This shaft carries and turns one driven wheel of a rail trolley, passing 18 N m, 55 at peak, and up to 920 N of wheel load centred 65.5 mm outside the side beam's face. Measured outward from that face in mm, it runs in two 6005 bearings at 1 to 13 and 33 to 45 and a 30 mm lip seal at 48 to 55; the wheel's 25 mm bore sits at 58 to 88 with an 8 × 7 × 22 key and an M8 screw in the end. Inside the beam, a gearbox with a 16 mm hollow shaft and a 5 × 5 × 50 key hangs on it from -81.5 to -16.5, and the beam's far wall is at -115. Wet grit is constant; 40 a year.

Torque decides the stub and load the journals. At 55 N m the 16 mm stub sees 68 MPa, and about 127 MPa on the 13 mm left under the keyseat. At the outer bearing, 920 N × 26.5 mm bends the 25 mm journal with only 16 MPa. 42CrMo4 carries both easily.

The shaft is turned and its keyseats milled. Journals and seal collar are ground in one setting, so they run true to each other. The 30 mm collar is hardened against grit under the lip, has a taper that leads the seal on, and is the shoulder for the outer bearing. A circlip groove at the inner bearing's end closes the set.

The gearbox sits between a step to 24 mm and an E-clip. The clip's 12 mm groove lies beyond the key, where no torque passes. A 2 mm chamfer at the tip picks up the gearbox's bore.

The wheel seat is 0.04 mm under size, so the wheel slides on; an M8 thread 18 mm deep takes its screw.

The part in OpenSCAD (millimetres):

```openscad
// Drive axle. The gearbox rides on its stub, between a shoulder and an E-clip;
// the stub's long lead-in picks the gearbox up off the beam's floor.

$fn = 96;
eps = 0.01;

WHEEL_X = 717;
HUB_Z = [28, 58];
BEAM_X = [567, 687];
JOURNAL_D = 25;
BEARING_W = 12;
BEARING_Z = [1, 33];
JOURNAL_K6 = JOURNAL_D + 0.01;  // ground
SEAL_D = 30;
STUB_D = 16;
STUB_END = -87;
// DIN 6885: width, height, length, seat depth
WHEEL_KEY = [8, 7, 22, 4];
STUB_KEY = [5, 5, 50, 3];
E_CLIP = [12, 23, 1.3];  // DIN 6799: groove, outside, thickness
SEAT_Z = WHEEL_X + HUB_Z[0] - BEAM_X[1];
AXLE_END = WHEEL_X + HUB_Z[1] - BEAM_X[1];
MOTOR_X = 638;
GEARBOX_W = 64;
STUB_KEY_Z = MOTOR_X - BEAM_X[1];
HOLLOW_Z = [STUB_KEY_Z - GEARBOX_W / 2 - 0.5, STUB_KEY_Z + GEARBOX_W / 2 + 0.5];  // the gearbox's hollow shaft, on the axle
THREAD_D = 8;
PITCH = 1.25;
DRILL_D = 6.8;

// Revolves points [diameter, z] about Z.
module turned(profile) {
    rotate_extrude()
        polygon([for (p = profile) [p[0] / 2, p[1]]]);
}

// Blind thread, down from z: the drill goes three pitches deeper.
module tapped(z, depth) {
    drill_depth = depth + 3 * PITCH;
    translate([0, 0, z - depth])
        cylinder(d = THREAD_D, h = depth + eps);
    translate([0, 0, z - drill_depth])
        cylinder(d = DRILL_D, h = drill_depth + eps);
}

// A round-ended key's seat, on the +x side of a shaft along Z.
module keyseat(key, shaft_d, z) {
    reach = (key[2] - key[0]) / 2;
    translate([shaft_d / 2 - key[3], 0, z])
        rotate([90, 0, 90])
            linear_extrude(key[1])
                hull()
                    for (y = [-reach, reach])
                        translate([0, y])
                            circle(d = key[0]);
}

COLLAR_Z = BEARING_Z[1] + BEARING_W;
WHEEL_KEY_Z = (SEAT_Z + AXLE_END) / 2;
AXLE_THREAD = 18;
CLIP_GROOVE = [HOLLOW_Z[0] - E_CLIP[2] - 0.15, HOLLOW_Z[0] - 0.1];

stub = STUB_D - 0.04;
groove = BEARING_Z[0];
seat = JOURNAL_D - 0.04;

tail = [
    [0, STUB_END],
    [stub - 4, STUB_END],
    [stub, STUB_END + 2],
    [stub, CLIP_GROOVE[0]],
    [E_CLIP[0], CLIP_GROOVE[0]],
    [E_CLIP[0], CLIP_GROOVE[1]],
    [stub, CLIP_GROOVE[1]],
    [stub, HOLLOW_Z[1]],
    [JOURNAL_D - 1, HOLLOW_Z[1]]
];

// Tail, circlip groove (DIN 471), bearing journals, seal collar with its lead-in, wheel seat.
axle_profile = concat(tail, [
    [JOURNAL_D - 1, -3],
    [JOURNAL_K6, -2.5],
    [JOURNAL_K6, groove - 1.3],
    [23.9, groove - 1.3],
    [23.9, groove],
    [JOURNAL_K6, groove],
    [JOURNAL_K6, COLLAR_Z],
    [SEAL_D - 2.6, COLLAR_Z],
    [SEAL_D, COLLAR_Z + 3.5],
    [SEAL_D, SEAT_Z],
    [seat, SEAT_Z],
    [seat, AXLE_END - 1],
    [seat - 1, AXLE_END - 0.5],
    [0, AXLE_END - 0.5]
]);

difference() {
    turned(axle_profile);
    keyseat(WHEEL_KEY, JOURNAL_D, WHEEL_KEY_Z);
    keyseat(STUB_KEY, STUB_D, STUB_KEY_Z);
    tapped(AXLE_END - 0.5, AXLE_THREAD);
}
```
